The main brush of a floor robot is lifted out by its owner to remove hair, and the bearing at its idle end comes out with it. That 684 ball bearing (4 by 9 by 4 mm) sits on the brush's 4 mm journal, which stands 0.4 mm past it. Needed is the holder that seats the bearing in the brush housing, in a slot open from below: 13.2 to 13.4 mm wide, with its roof 6.5 mm above the brush axis, and a clip-on guard closing it 6.5 mm below. Outward from the bearing's inner face there are 7.2 mm of room. The brush turns at 1,200 rpm and loads this end with about 4 N, among dust, hair and grit; 300,000 a year.

A square block suits a slot that opens downward: it can't turn with the bearing, and it drops out with the brush as soon as the guard is off. At 13 mm it fills the height between roof and guard and has 0.1 to 0.2 mm of play on either side.

Acetal slides in and out of the slot without sticking and holds its size in damp dust. Injection moulding gives the shape in one shot, with the mould parted at the mouth of the bearing seat.

The seat is 8.95 mm wide and 4 mm deep, so the 9 mm bearing is pressed in flush. Behind it a 7 mm relief, 1.2 mm deep, leaves a shoulder for the outer ring and room for the journal's end. The far end stays closed by 1.8 mm, which keeps grit away from the bearing's outer side. The walls beside the seat are about 2 mm, ample for 4 N, and the long edges are rounded by 2 mm.

CAD program (CadQuery, mm):

```python
"""Bearing block."""

import cadquery as cq

LEAN = 0.6
BLOCK_X = (76.5, 83.5)
BLOCK_SIZE = 13


def bore(d, mouth, end, lead=0.3):
    """A pin hole with a lead-in chamfer at its mouth."""
    return (
        cq.Workplane("XZ")
        .polyline([(0, mouth), (d / 2 + lead, mouth), (d / 2, mouth + lead), (d / 2, end), (0, end)])
        .close()
        .revolve(360, (0, 0, 0), (0, 1, 0))
    )


def make_bearing_block():
    """Holds the idle bearing; the guard keeps it up in its slot"""
    long = BLOCK_X[1] - BLOCK_X[0]
    block = (
        cq.Workplane("XY")
        .sketch()
        .rect(BLOCK_SIZE, BLOCK_SIZE)
        .vertices()
        .fillet(2)
        .finalize()
        .extrude(long, taper=LEAN)
    )
    rod = cq.Workplane("XY", origin=(0, 0, 4)).circle(7 / 2).extrude(1.2)
    return block.cut(bore(8.95, 0, 4)).cut(rod)


result = make_bearing_block()
```
